- Carries an outer-rotor fan motor's bell in two ball bearings at 2,000 rpm. The wheel is fixed to the bell, so no drive torque passes here.
- Datum: rear face of the rear bearing, z = 0, front at +z.
- Bearings 12 mm bore, 8 mm wide, at z = 0 to 8 and 43 to 51. The inner rings must slide under a 70 N spring.
- A DIN 471 ring, 12 × 1, holds the rear inner ring from behind.
- A hub is cast round the front end from z = 51.3; its outer face lies at z = 71.
- A dust cap's inner face lies at z = -8.5.
- Rotating weight: about 24 N, in any attitude.
- At assembly the magnets begin to pull sideways when the rotor is still 55 mm forward of its place. The shaft must be guided by then.

Sliding inner rings need a hard, accurate surface, so the shaft is C45 bar, turned, induction hardened and ground to 11.99 mm.

Its length comes from assembly. When the magnets start to pull, the rotor stands 55 mm forward. The tip at z = -7.5 is then at 47.5, already 3.5 mm inside the front bearing. A shaft ending 1.5 mm behind its groove would still be outside, and the rotor would snap against the stator. The tip stays 1 mm from the dust cap.

The front end stops at z = 69, 2 mm inside the hub's outer face, for 76.5 mm overall. The groove is the standard 11.5 × 1.1 mm, with its front edge level with the bearing's rear face, so the ring seats on the bearing. Both ends have 0.8 mm chamfers; the rear one leads the shaft into the bearings.

With a smooth front end, only the zinc's shrinkage would hold the hub against the spring's constant 70 N and any knock; if it let go, the bell and wheel would come off the shaft. So the shaft has a cross knurl from z = 61 to 67.4, inside the hub and 10 mm clear of the front bearing. Each of its four rings is 0.4 mm deep, which makes π × 11.6 × 0.4 = 14.6 mm² facing the pull. The lengthwise grooves leave at least half of that, or 29 mm² in all, so the spring presses on the zinc with only 70 / 29 = 2.4 N/mm². That is a small part of what die-cast zinc bears, and leaves plenty for a knock. The knurl is rolled before hardening and grinding, and the grinding brings its points down to 11.99 mm.

The model, in OpenSCAD:

```openscad
// Shaft. Its rear end lies at z = 0 here, which is z = -7.5 from the brief's datum.
// SHAFT_Z and REAR_BEARING_Z are counted from the fan's mounting face.

$fn = 96;

SHAFT_D = 11.99;  // 12 g5: the inner rings slide under the preload
SHAFT_Z = 28.5;
SHAFT_L = 76.5;  // its tip is in the front bearing before the magnets reach the stator
SHAFT_LEAD = 0.8;  // chamfer at both ends
GROOVE_D = 11.5;  // DIN 471
GROOVE_W = 1.1;
REAR_BEARING_Z = 36;
KNURL_START = 68.5;  // from the shaft's rear end; the hub is cast round this cross knurl
KNURL_DEPTH = 0.4;
KNURL_PITCH = 1.6;
KNURL_RINGS = 4;
KNURL_GROOVES = 24;

groove = REAR_BEARING_Z - SHAFT_Z;

module ring(inner, outer, z0, z1) {
    rotate_extrude()
        translate([inner, z0])
            square([outer - inner, z1 - z0]);
}

module chamfered_cylinder(r, h, lead) {
    rotate_extrude()
        polygon([
            [0, 0],
            [r - lead, 0],
            [r, lead],
            [r, h - lead],
            [r - lead, h],
            [0, h]
        ]);
}

// A V-groove of the knurl, open past the shaft's surface
module knurl_profile(depth) {
    r = SHAFT_D / 2;
    polygon([
        [r - depth, 0],
        [r + 0.1, -depth - 0.1],
        [r + 0.1, depth + 0.1]
    ]);
}

// Rings hold the hub lengthwise, and the grooves across them keep it from turning.
module cross_knurl() {
    for (k = [0 : KNURL_RINGS - 1])
        translate([0, 0, KNURL_PITCH * (k + 0.5)])
            rotate_extrude()
                knurl_profile(KNURL_DEPTH);
    for (k = [0 : KNURL_GROOVES - 1])
        rotate([0, 0, 360 / KNURL_GROOVES * (k + 0.5)])
            linear_extrude(height = KNURL_PITCH * KNURL_RINGS)
                knurl_profile(KNURL_DEPTH - 0.05);  // drawn a little shallower, so the grooves cross cleanly
}

difference() {
    chamfered_cylinder(SHAFT_D / 2, SHAFT_L, SHAFT_LEAD);
    ring(GROOVE_D / 2, SHAFT_D, groove - GROOVE_W, groove);
    translate([0, 0, KNURL_START])
        cross_knurl();
}
```
